Behind the motor of an electric cylinder, this block passes 2,600 N of thrust, either way, from the main bearing (52 mm outside, 20.6 mm wide, front face 9.5 mm behind the block's front joint face) to four M6 tie bolts on a 66.5 mm square that enter 17 mm from the front. A retaining ring, 71.6 mm across and reaching 8 mm ahead of the bearing, is drawn back by six M4 x 45 screws on a 61 mm circle at 3 kN each; the motor housing in front and the cover behind, 52.5 mm apart, have 78 mm bores to be centred and sealed. The rear also carries a 58 mm brake (three M3 on a 52 mm circle), three M3 standoffs on a 67 mm circle and four M5 cover screws on the bolts' square, and must pass a 45 mm nut socket, a brake lead pair and air. The leads' 6 mm socket is pressed 5 mm into the block from the front, 32.5 mm above the axis, and the 4 mm bush that lines their way has a 0.8 mm flare behind it. A 3 mm dowel, pressed 6 mm into each joint face 36.5 mm below the axis, clocks the housing and the cover; seen from the rear, the front one sits 25.5 mm to the left and the rear one 25.5 mm to the right. The block runs at up to 90 °C, and 500 are made a year.

I mill it from 6061-T6, 83.6 mm square, and turn a 6 mm spigot with an O-ring groove at each end. The front spigot is cut in one chucking with the bearing seat, the rear one with the brake's recess, so each centres what it should.

The seat is 51.98 mm. At 90 °C aluminium outgrows the ring by about 0.04 mm, so the press fit lets go and the ring must be clamped endwise. The retainer's screws come from the rear, with their heads sunk 12 mm. The 16.4 mm of aluminium between heads and bearing shoulder grows more than the screws do, so heat tightens the clamp.

The shoulder's bore is 46 mm, which passes the socket. At 90 °C the aluminium's extra growth adds 0.014 mm to the screws' stretch of 0.055 mm and raises their 18 kN to about 22.6 kN. With 2.6 kN of thrust the shoulder's face then takes 25.2 kN on about 320 mm², or 79 N/mm², about a third of the 240 N/mm² at which the alloy yields. Two 4.2 mm passages carry the brake leads and the air.

The model, in build123d:

```python
"""Bearing block. z runs rearward from its front joint face, and y is up.

Names that end in _X count from the cylinder's mounting face, 180.5 mm ahead of that joint face.
"""

import math
from build123d import *

FRAME = 83.6
CORNER_R = 4
HEAD_L = 29.5
HOUSING_L = 151
BLOCK_L = 52.5
HOUSING_X = HEAD_L
BLOCK_X = HOUSING_X + HOUSING_L
TIE_PITCH = 66.5
DOWEL_AT, COVER_DOWEL_AT = (-25.5, -36.5), (25.5, -36.5)  # they clock each section to the next
DOWEL_D = 3
DOWEL_IN = 6
DOWEL_PRESS = DOWEL_D - 0.02
SLIP = 0.04  # play of a spigot in its bore
GLAND_W = 2.1
GLAND_DEPTH = 1.15
SPIGOT_D, SPIGOT_L, SPIGOT_GLAND = 78, 6, 1.5  # both ends of the bearing block
PITCH = {3: 0.5, 4: 0.7, 5: 0.8, 6: 1, 8: 1.25}  # ISO 261 coarse threads
CLEAR = {3: 3.4, 4: 4.5, 5: 5.5, 6: 6.6}  # ISO 273 clearance holes
DRILL_POINT = 140
MAIN_BEARING = (25, 52, 20.6)  # 3205
MAIN_BEARING_Z = 9.5
MAIN_BEARING_X = BLOCK_X + MAIN_BEARING_Z
JOINT_SOCKET_D = 6
JOINT_SOCKET_IN = 5
BLOCK_END = BLOCK_L + SPIGOT_L
BLOCK_REAR_BORE = 46  # the bearing's shoulder; it passes the 45 mm socket for a KM5 lock nut
MAIN_SEAT_D = MAIN_BEARING[1] - 0.02  # N7, since the aluminium grows away from the ring when warm
BRAKE_D, BRAKE_PILOT = 58, 2
RETAINER_T = 6
RETAINER_L = 8
RETAINER_ROOM_D = 72
RETAINER_GAP = 0.3  # the flange stays off the block, so the screws always clamp the outer ring
RETAINER_X = MAIN_BEARING_X - RETAINER_L
RETAINER_FLOOR = RETAINER_X - BLOCK_X + RETAINER_T + RETAINER_GAP
RETAINER_R, RETAINER_SCREWS, RETAINER_THREAD, RETAINER_SCREW_L, RETAINER_SINK_D = 30.5, 6, 4, 45, 8
RETAINER_SINK = BLOCK_X + BLOCK_END - RETAINER_X - RETAINER_SCREW_L
BLOCK_INSIDE = [(RETAINER_ROOM_D, -SPIGOT_L, 0.3), (RETAINER_ROOM_D, RETAINER_FLOOR), (MAIN_SEAT_D, RETAINER_FLOOR, 0.5), (MAIN_SEAT_D, MAIN_BEARING_Z + MAIN_BEARING[2]),
                (BLOCK_REAR_BORE, MAIN_BEARING_Z + MAIN_BEARING[2], 0.3), (BLOCK_REAR_BORE, BLOCK_END - BRAKE_PILOT, 0.3),
                (BRAKE_D + SLIP, BLOCK_END - BRAKE_PILOT), (BRAKE_D + SLIP, BLOCK_END, 0.4)]
BLOCK_FRONT_SPIGOT = [(SPIGOT_D - SLIP, -SPIGOT_L, 0.5), (SPIGOT_D - SLIP, 0)]
BLOCK_REAR_SPIGOT = [(SPIGOT_D - SLIP, BLOCK_L), (SPIGOT_D - SLIP, BLOCK_END, 0.5)]
TIE_DEPTH, COVER_SCREW_DEPTH, M3_DEPTH = 19, 12, 7.5
PASSAGE_R = 32.5
PASSAGE_D = 4.2
LINER_FLARE = 0.8
BRAKE_LEAD_ANGLE, AIR_ANGLE = 90, 210  # one passage takes the brake's leads, the other lets the motor breathe through the rear cover
LINER_Z = RETAINER_FLOOR + JOINT_SOCKET_IN + LINER_FLARE
BRAKE_SCREW_R = 26
STANDOFF_R = 33.5
HANG = (Align.CENTER, Align.CENTER, Align.MAX)


def polar(radius, angle):
    return radius * math.cos(math.radians(angle)), radius * math.sin(math.radians(angle))


def circle_of(radius, count, first=0):
    return [polar(radius, first + 360 * k / count) for k in range(count)]


def corners_of(width, height):
    return [(i * width / 2, j * height / 2) for i, j in ((1, 1), (-1, 1), (-1, -1), (1, -1))]


TIE_HOLES = corners_of(TIE_PITCH, TIE_PITCH)
RETAINER_HOLES = circle_of(RETAINER_R, RETAINER_SCREWS)
LEAD_PASSAGE, AIR_PASSAGE = polar(PASSAGE_R, BRAKE_LEAD_ANGLE), polar(PASSAGE_R, AIR_ANGLE)
BRAKE_HOLES = circle_of(BRAKE_SCREW_R, 3, 90)
STANDOFF_HOLES = circle_of(STANDOFF_R, 3, 30)


def contour(corners, outside=True):
    """The points (diameter, z) of a turned contour, with its chamfers; its two ends run out into end faces."""
    face = -10 if outside else 10
    path = [(corners[0][0] + face, corners[0][1]), *corners, (corners[-1][0] + face, corners[-1][1])]
    points = []
    for before, (d, z, *cut), after in zip(path, path[1:], path[2:]):
        for other in (before, after) if cut else ():
            share = cut[0] / math.hypot((other[0] - d) / 2, other[1] - z)
            points.append((d + (other[0] - d) * share, z + (other[1] - z) * share))
        if not cut:
            points.append((d, z))
    return points


def half_section(outside=None, inside=None):
    """Half of a turned shape; with a bore's contour alone, half of the room in that bore."""
    rim = contour(outside) if outside else contour(inside, False)
    core = contour(inside, False) if outside and inside else [(0, rim[0][1]), (0, rim[-1][1])]
    return Plane.XZ * Face(Wire.make_polygon([(d / 2, z) for d, z in rim + core[::-1]]))


def band(inner, outer, z, width):
    """The section of a plain ring or groove."""
    return half_section([(outer, z), (outer, z + width)], [(inner, z), (inner, z + width)])


def gland(bore, z):
    """The section of the O-ring groove in a spigot for that bore."""
    return band(bore - 2 * GLAND_DEPTH, bore + 1, z, GLAND_W)


def point_of(d, angle=DRILL_POINT):
    return d / 2 / math.tan(math.radians(angle / 2))


def tap_drill(thread):
    return round(thread - PITCH[thread], 1)


def drilled_depth(thread, depth):
    """A blind thread is drilled two pitches deeper."""
    return depth + 2 * PITCH[thread]


def blind(d, depth, angle=DRILL_POINT):
    """Drills from the current places, against their z."""
    Cylinder(d / 2, depth, align=HANG, mode=Mode.SUBTRACT)
    with Locations((0, 0, -depth)):
        Cone(0, d / 2, point_of(d, angle), align=HANG, mode=Mode.SUBTRACT)


def tapped(thread, depth, angle=DRILL_POINT):
    """A blind tapped hole from the current places, against their z."""
    Cylinder(thread / 2, depth, align=HANG, mode=Mode.SUBTRACT)
    blind(tap_drill(thread), drilled_depth(thread, depth), angle)


def front(z, points):
    """Places on a face that looks toward the rod."""
    return Locations(*[Pos(x, y, z) * Rot(180, 0, 0) for x, y in points])


def rear(z, points):
    return Locations(*[(x, y, z) for x, y in points])


with BuildPart() as block:
    with BuildSketch():
        RectangleRounded(FRAME, FRAME, CORNER_R)
    extrude(amount=BLOCK_L)
    revolve(half_section(BLOCK_FRONT_SPIGOT), Axis.Z)
    revolve(half_section(BLOCK_REAR_SPIGOT), Axis.Z)
    revolve(gland(SPIGOT_D, -SPIGOT_GLAND - GLAND_W), Axis.Z, mode=Mode.SUBTRACT)
    revolve(gland(SPIGOT_D, BLOCK_L + SPIGOT_GLAND), Axis.Z, mode=Mode.SUBTRACT)
    revolve(half_section(inside=BLOCK_INSIDE), Axis.Z, mode=Mode.SUBTRACT)
    with front(0, TIE_HOLES):
        tapped(6, TIE_DEPTH)
    with rear(BLOCK_L, TIE_HOLES):
        tapped(5, COVER_SCREW_DEPTH)
    with rear(BLOCK_END, RETAINER_HOLES):
        CounterBoreHole(CLEAR[RETAINER_THREAD] / 2, RETAINER_SINK_D / 2, RETAINER_SINK)
    with rear(BLOCK_END - BRAKE_PILOT, BRAKE_HOLES):
        tapped(3, M3_DEPTH)
    with rear(BLOCK_END, STANDOFF_HOLES):
        tapped(3, M3_DEPTH)
    with rear(BLOCK_END, [LEAD_PASSAGE, AIR_PASSAGE]):
        Hole(PASSAGE_D / 2)
    with front(RETAINER_FLOOR, [LEAD_PASSAGE]):
        Cylinder(JOINT_SOCKET_D / 2, LINER_Z - RETAINER_FLOOR, align=HANG, mode=Mode.SUBTRACT)
    with front(0, [DOWEL_AT]):
        blind(DOWEL_PRESS, DOWEL_IN + 0.5)
    with rear(BLOCK_L, [COVER_DOWEL_AT]):
        blind(DOWEL_PRESS, DOWEL_IN + 0.5)

result = block.part
```
